A steering gear needs a mark that tells an inductive sensor when the wheel points straight ahead. The mark turns with the gear, ±95°.

Heights are from the gear's upper face, radii from its axis:
- The gear is steel and reaches radius 125.
- The sensor is 12 mm across, at radius 139. It looks down, its face is at height 3.5, and it senses steel up to 4 mm away.
- A peg of 8 mm stands on the gear at radius 112, 10 high.
- M3 threads lie 14 mm to each side of the peg, square to the radius.
- A bearing ring covers everything inside radius 105, from height 2 up.
- Fixed stops pass over the gear at height 3, from radius 107 outward.

200 a year; some grease, no load.

The sensor must not see the gear itself, so the mark has to stand out past the teeth. A flat tongue does this, laser-cut from 2 mm S235 and zinc-plated. Steel is needed for the sensor's range.

Thickness is the tight point. The stops pass at 3 mm, so 2 mm of sheet leaves 1 mm, and it puts the flag 1.5 mm from the sensor's face. Ordinary screw heads would hit the stops, so the two M3 holes are countersunk.

The foot is 40 wide to take both screws, with a 9 mm notch that straddles the peg. Its inner edge is at radius 106, just outside the bearing ring. From there it narrows to a tongue 14 wide, a little more than the sensor's face, which ends at radius 146 and so covers the sensor fully.

The model, in FreeCAD:

```python
"""Zero flag. Its origin is on the peg's axis, at radius 112, on the gear's upper face; x points outward."""

import math

import FreeCAD as App
import Part
from FreeCAD import Vector

SIDES = (1, -1)
CLEAR = {3: 3.4, 4: 4.5, 5: 5.5, 6: 6.6, 8: 9, 10: 11, 12: 13}  # clearance holes
PEG_R = 112
PEG_D = 8
ZERO_R = 139
FLAG_T = 2
FLAG_W = 14
FLAG_SCREWS = 28
DOWN = Vector(0, 0, -1)


def outline(points, radii):
    """A polygon, each corner rounded by its radius."""
    points = [Vector(x, y, 0) for x, y in points]
    arcs = []
    for i, (point, radius) in enumerate(zip(points, radii)):
        before = (points[i - 1] - point).normalize()
        after = (points[(i + 1) % len(points)] - point).normalize()
        angle = before.getAngle(after) / 2
        reach = radius / math.tan(angle)
        middle = (before + after).normalize() * (radius / math.sin(angle) - radius)
        arcs.append((point + before * reach, point + middle, point + after * reach))
    edges = []
    for i, arc in enumerate(arcs):
        edges.append(Part.Arc(*arc).toShape())
        edges.append(Part.LineSegment(arc[2], arcs[(i + 1) % len(arcs)][0]).toShape())
    return Part.Face(Part.Wire(edges))


def drill(d, depth, *points, way=DOWN):
    return [Part.makeCylinder(d / 2, depth, p, way) for p in points]


def sink(size, *points, way=DOWN):
    """Countersinks for ISO 10642 heads."""
    return [Part.makeCone(1.125 * size, 0, 1.125 * size, p, way) for p in points]


out, wide, gap = ZERO_R + FLAG_W / 2 - PEG_R, FLAG_SCREWS / 2 + 6, PEG_D / 2 + 0.5
half = [(gap, gap), (-6, gap), (-6, wide), (6, wide), (14, FLAG_W / 2), (out, FLAG_W / 2)]
screws = [Vector(0, s * FLAG_SCREWS / 2, FLAG_T) for s in SIDES]
flag = outline([*half, *[(x, -y) for x, y in reversed(half)]], [2, 1, 2, 3, 5, 2, 2, 5, 3, 2, 1, 2]).extrude(Vector(0, 0, FLAG_T))
for tool in drill(CLEAR[3], FLAG_T, *screws) + sink(3, *screws):
    flag = flag.cut(tool)

result = flag
Part.show(result)
```
